Wanted: the link between a vertical slide and the laser scan head it carries. The beam passes through it. Datum: the beam's axis, on the plane where the head seats; x back, y up.

- Scan head: M5 threads, 16 mm deep, on 56 (x) by 40 mm (y), centred on the beam. Its foot, 70 (x) by 60 mm (y), is centred there too. With lens and mirror it weighs about 2.5 kg, centred about 80 mm out from the seat.
- Slide: the edge of a 30 mm plate, in the same plane as the seat, centred on x = 85. M5 threads at y = -45, -10 and 25; reamed 8 mm dowel holes at y = -32 and 12.
- Mirror mount: a 44 mm cube on the opposite side, centred on the beam, with M4 threads 10 mm deep at (±15, -15).
- The beam needs a clear 14 mm.
- A head removed for repair must return to its place.
- Stray ultraviolet light is present. 100 a year.

Seat and slide edge share one plane, so the arm can be a flat plate with no step to machine. It is milled from 6061 flat bar, 136 x 95 x 12 mm.

The loads are small and stiffness sets the thickness. The head hangs about 80 mm to one side: 25 N x 80 mm = 2,000 N mm of twist. Over the 57 mm between head screws and slide screws a 12 mm plate turns by about 0.1 mrad, which is constant and is set out when the beam is aligned.

Three M5 screws clamp the arm to the slide. Two 8 mm dowels, with slip-fit holes of 8.02 mm in the arm, bring it back to the same place after a repair. These holes are reamed after anodising: a coat of 0.01 mm would close them by about as much, and the fit has as little as 0.005 mm to spare.

The head has stops of its own on the arm. Its four M5 screws pass through 5.5 mm holes, which leave 0.25 mm each way, so by its screws alone a head taken off the arm can return up to 0.5 mm out of place. Three more 8 mm dowels, 20 mm long, are therefore pressed into 7.98 mm holes through the arm, which are also reamed after anodising. They end flush with the mirror's side and stand 8 mm out of the seat face, against the head's foot: two under it at (±20, -34) and one behind it at (39, 0). The head is held against them while its screws are tightened.

The mirror mount's two M4 screws enter from the seat side, where the head will cover them. Their heads therefore sink 4.5 mm, below the face, and the mount goes on first. A 14 mm bore passes the beam, and black anodising dulls reflections round it.

The model, in OpenSCAD:

```openscad
// Head arm. The beam passes at the origin; x points back and y up; the scan head seats on z = 0.

$fn = 96;
eps = 0.01;

SIDES = [-1, 1];
CLEAR_4 = 4.5;
CLEAR_5 = 5.5;
COUNTERBORE_4 = 8.5;
DOWEL_PRESS = 7.98;
DOWEL_SLIP = 8.02;
LENS_Y = 540;
BRIDGE_Y = 697;
HEAD_Z = 995;
MIRROR_UP = 30;
MIRROR_GAP = 14;
HEAD_BOLTS = [56, 40];
MOUNT_BOLT = 15;
BEAM_BORE = 14;

FOCUS_BLOCK_H = 28;
FOCUS_BASE_T = 15;
FOCUS_PLATE_T = 30;
ARM_T = 12;
FOCUS_EDGE_Y = BRIDGE_Y - FOCUS_BASE_T - FOCUS_BLOCK_H - FOCUS_PLATE_T / 2;
HEAD_ARM_Z = [980, 1015, 1050];
HEAD_DOWEL_Z = [993, 1037];
HEAD_STOPS = [[20, -34], [-20, -34], [39, 0]];  // 8 x 20 dowels that touch the head's foot, two under it and one behind

// The four corners of a bolt pattern.
function grid(dx, dy) = [for (a = SIDES, b = SIDES) [a * dx / 2, b * dy / 2]];

function head_arm_bolts(heights = HEAD_ARM_Z) =
    [for (high = heights) [FOCUS_EDGE_Y - LENS_Y - MIRROR_GAP, high - HEAD_Z - MIRROR_UP]];

// A plate between limits, its top on z = 0; r rounds its upright edges.
module plate(x0, x1, y0, y1, t, r) {
    translate([x0, y0, -t])
        linear_extrude(t)
            offset(r = r) offset(delta = -r)
                square([x1 - x0, y1 - y0]);
}

// Holes down from z = 0.
module drill(points, d, depth) {
    for (p = points)
        translate([p[0], p[1], -depth])
            cylinder(d = d, h = depth + eps);
}

module counterbore(points, head_d, clear_d, sink, depth) {
    drill(points, head_d, sink);
    drill(points, clear_d, depth);
}

THROUGH = ARM_T + eps;

difference() {
    plate(-37, head_arm_bolts()[0][0] + 14, -55, 40, ARM_T, r = 3);
    drill([[0, 0]], BEAM_BORE, THROUGH);
    drill(concat(grid(HEAD_BOLTS[0], HEAD_BOLTS[1]), head_arm_bolts()), CLEAR_5, THROUGH);
    drill(head_arm_bolts(HEAD_DOWEL_Z), DOWEL_SLIP, THROUGH);
    drill(HEAD_STOPS, DOWEL_PRESS, THROUGH);
    counterbore([for (s = SIDES) [s * MOUNT_BOLT, -MOUNT_BOLT]], COUNTERBORE_4, CLEAR_4, 4.5, THROUGH);
}
```
